Each spray tank on our drone has two filler necks, and each neck needs a closure that a gloved hand can open and shut many times a day.

The neck is hollow-moulded polyethylene, so its size scatters by several tenths. It measures 92 mm over its thread and 86 mm at the core, with a 6 mm pitch and one and a half turns starting 13 mm below the mouth. The mouth's bore is 74 mm. A 3 mm sponge ring, 93.6 mm outside, seals on the mouth and should be squeezed by 30 %. It must stay in the closure when that is taken off.

A push-in vent valve needs a 12 mm hole through a 2.5 mm wall at the centre. Hand torque is about 2 N m. The contents are pesticides and liquid fertiliser, in full sun. We need 4,000 a year.

Polypropylene stands up to the chemicals and moulds well in thin walls. It must be a UV-stabilised grade, as plain polypropylene turns brittle in full sun. The cap is injection moulded with a fluted bore, and the internal thread is then chased, so the mould needs no unscrewing core.

The neck's scatter sets the thread. I leave play on the radius, 0.6 mm at the core and 0.5 mm over the thread, and cut the groove 2.5 mm wide for a 1.9 mm ridge. Above the thread is a 7 mm deep plain run-out, 93.2 mm across. The 93.6 mm sponge ring is pressed in there and stays with the cap.

For gloves, the outer skirt is about 112 mm across and carries 24 round ribs. Two upright bars on top, 3 mm high, give a second grip. The threaded sleeve stands inside this skirt as a separate wall. With a plain bore it would be moulded about 5 mm thick, twice the top, so it would sink and could hold voids that the thread then cuts open. The bore therefore has 50 upright flutes all round, 2.6 mm deep and about 3 mm wide. They leave a wall of about 2.4 mm, with ribs about 2.5 mm wide in which the thread is chased, and the core still draws straight out. The top is 2.5 mm thick with a 12 mm hole, as the vent needs.

The model, in CadQuery:

```python
"""Tank cap. z = 0 is the face that bears on the gasket, which lies in the thread's run-out."""

import math
import cadquery as cq

SIDES = (1, -1)
DRAFT = 1
RIB_DRAFT = 0.6
BORE_DRAFT = 0.5
RIM_FOAM = 3
NECK_D = 92
NECK_PITCH = 6
THREAD_DEEP, THREAD_LAND, THREAD_FLANK, THREAD_START, THREAD_PLAY = 3, 1.9, 15, 13, 0.6  # the play takes up the scatter of the neck
CAP_D, CAP_H, CAP_WALL, CAP_RIBS, VENT_D = 112, 22, 2.5, 24, 12
CAP_NUT_WALL, THREAD_GROOVE, RUN_OUT = 1.8, 2.5, 7
CAP_FLUTES, FLUTE_W = 50, 3.2  # width at the rim
CAP_SEAT = 0.7 * RIM_FOAM  # the cap squeezes its sponge gasket by 30 %


def tan(degrees):
    return math.tan(math.radians(degrees))


def post(d, start, end, draft=DRAFT):
    """A round boss or core pin, d across at its free end."""
    foot = d / 2 + abs(end - start) * tan(draft)
    return cq.Workplane("XZ").polyline([(0, start), (foot, start), (d / 2, end), (0, end)]).close().revolve(360, (0, 0), (0, 1))


def neck_thread(crest, root, start, land=THREAD_LAND, half_turns=3):
    """A coarse ridge, rising from start."""
    brow = crest + math.copysign(0.08, root - crest)
    half = land / 2 + abs(brow - root) * tan(THREAD_FLANK)
    half_turn = (
        cq.Workplane("XZ")
        .polyline([(root, -half), (brow, -land / 2), (crest, 0), (brow, land / 2), (root, half)])
        .close()
        .sweep(cq.Wire.makeHelix(NECK_PITCH, NECK_PITCH / 2, crest), isFrenet=True)
        .val()
    )
    return cq.Workplane("XY").newObject(
        [half_turn.moved(cq.Location((0, 0, start + n * NECK_PITCH / 2), (0, 0, 1), 180 * n)) for n in range(half_turns)]
    )


threaded = True

rim, bore = CAP_WALL - CAP_H, NECK_D / 2 + THREAD_PLAY

rib = post(3.5, rim, -1).val()
ribs = cq.Workplane("XY").polarArray(CAP_D / 2 - 0.5, 0, 360, CAP_RIBS).eachpoint(lambda loc: rib.moved(loc))

# moulded in, so that the sleeve is no thick ring; they end just inside the thread's floor
flutes = (
    cq.Workplane("XY", origin=(0, 0, rim))
    .polarArray(bore - (THREAD_DEEP + 1.4) / 2, 0, 360, CAP_FLUTES)
    .rect(THREAD_DEEP + 0.6, FLUTE_W)
    .extrude(-rim, taper=BORE_DRAFT)
)

cap = (
    post(CAP_D - 1, rim, CAP_WALL)
    .edges(">Z")
    .fillet(3)
    .union(ribs)
    .cut(post(CAP_D - 1 - 2 * CAP_WALL, rim, 0))
    .union(post(2 * (bore + CAP_NUT_WALL), 0, rim, RIB_DRAFT))
    .cut(flutes)
)

if threaded:
    slack = (THREAD_GROOVE - THREAD_LAND) / 2 + (THREAD_PLAY - 0.1) * tan(THREAD_FLANK)  # it bears on the neck's ridge from below
    cap = (
        cap.cut(post(2 * (bore - THREAD_DEEP), rim, 0, 0))
        .cut(neck_thread(bore - 0.1, bore - THREAD_DEEP - 0.3, slack - CAP_SEAT - THREAD_START - 2 * NECK_PITCH, THREAD_GROOVE, 8))
        .cut(post(2 * bore, -RUN_OUT, 0, 0))
    )
else:
    cap = cap.cut(post(2 * (bore - THREAD_DEEP) - 0.4, rim, 0, BORE_DRAFT))

# grip bar
grip = (
    cq.Workplane("XY", origin=(0, 0, CAP_WALL - 0.5))
    .pushPoints([(0, side * (VENT_D + CAP_D / 2 - 7) / 2) for side in SIDES])
    .rect(2, CAP_D / 2 - 7 - VENT_D)
    .extrude(3.5, taper=3)
)

result = cap.union(grip).cut(post(VENT_D, rim, CAP_WALL + 1, 0))
```
